Job: to carry one corner post of a tube rack on the side of a small vehicle's base, and come off with hand tools when the post has been hit.

Datum: x from the vehicle's middle, y outward, z from the floor.

- Base: flat steel side at y 240, a 1.5 mm layer over a 3 mm wall.
- Post socket: 33.7 mm pipe, axis at x 320, y 262, standing on a foot at z 89 and 65 mm tall. Both are welded to this part.
- Load: 470 N down the post, doubled for floor joints.
- Fan guard on the same side: x 178 to 260, z 147 to 229. Keep clear.
- The end of the nose's skirt lies beneath and is held here by M4 screws at x 295, z 95 and 138.
- Yearly quantity 480.

The post stands outside and beyond the best place for screws, so the plate reaches back along the base to spread the moment. It is laser-cut from 5 mm S235, welded to socket and foot, then coated.

It spans x 195 to 356 and z 78 to 163. Its outer face, at y 245, comes within 0.2 mm of the socket, ready for welding. Behind x 262 the top steps down to z 142, which clears the fan guard by 2 mm at its side and 5 below.

Six M6 screws stand in two rows, at x 206, 239 and 272. The load of 940 N acts 81 mm from their centre, a moment of 76 N m; the two screws nearest the post take about 0.6 kN each in shear, little for an M6. Two 4.5 mm holes take the skirt's screws. Unscrewing the plate frees the post's foot.

The model, in build123d:

```python
"""Bracket plate. x and z are those of the datum; y = 0 is the middle of the plate's thickness, 242.5 mm out from the vehicle's middle."""

from build123d import *

BRACKET_T, BRACKET_X, BRACKET_Z, BRACKET_STEP = 5, (195, 356), (78, 163), (262, 142)
BRACKET_SCREWS = [(x, z) for x in (206, 239, 272) for z in (89, 124)]
SKIRT_SCREWS = [(295, z) for z in (95, 138)]
CLEAR = {3: 3.4, 4: 4.5, 5: 5.5, 6: 6.6, 8: 9}


def holes(plane, *sets):
    """Circles on a plane; each set is a diameter and its centres."""
    with BuildSketch(plane) as sketch:
        for d, centres in sets:
            with Locations(*centres):
                Circle(d / 2)
    return sketch.sketch


def outline(plane, *corners):
    """A polygon; a third number at a corner is its radius."""
    with BuildSketch(plane) as sketch:
        Polygon(*[c[:2] for c in corners], align=None)
        for u, v, radius in (c for c in corners if len(c) == 3):
            fillet(sketch.vertices().sort_by_distance((u, v, 0))[0], radius)
    return sketch.sketch


end = BRACKET_X[1]
t = BRACKET_T

(start, _), (z0, z1), (step, tail) = BRACKET_X, BRACKET_Z, BRACKET_STEP
with BuildPart() as plate:
    extrude(outline(Plane.XZ, (start, z0, 2), (end, z0, 2), (end, z1, 2), (step, z1, 2), (step, tail, 2.5), (start, tail, 2)), t / 2, both=True)
    extrude(holes(Plane.XZ, (CLEAR[6], BRACKET_SCREWS), (CLEAR[4], SKIRT_SCREWS)), t, both=True, mode=Mode.SUBTRACT)

result = plate.part
```
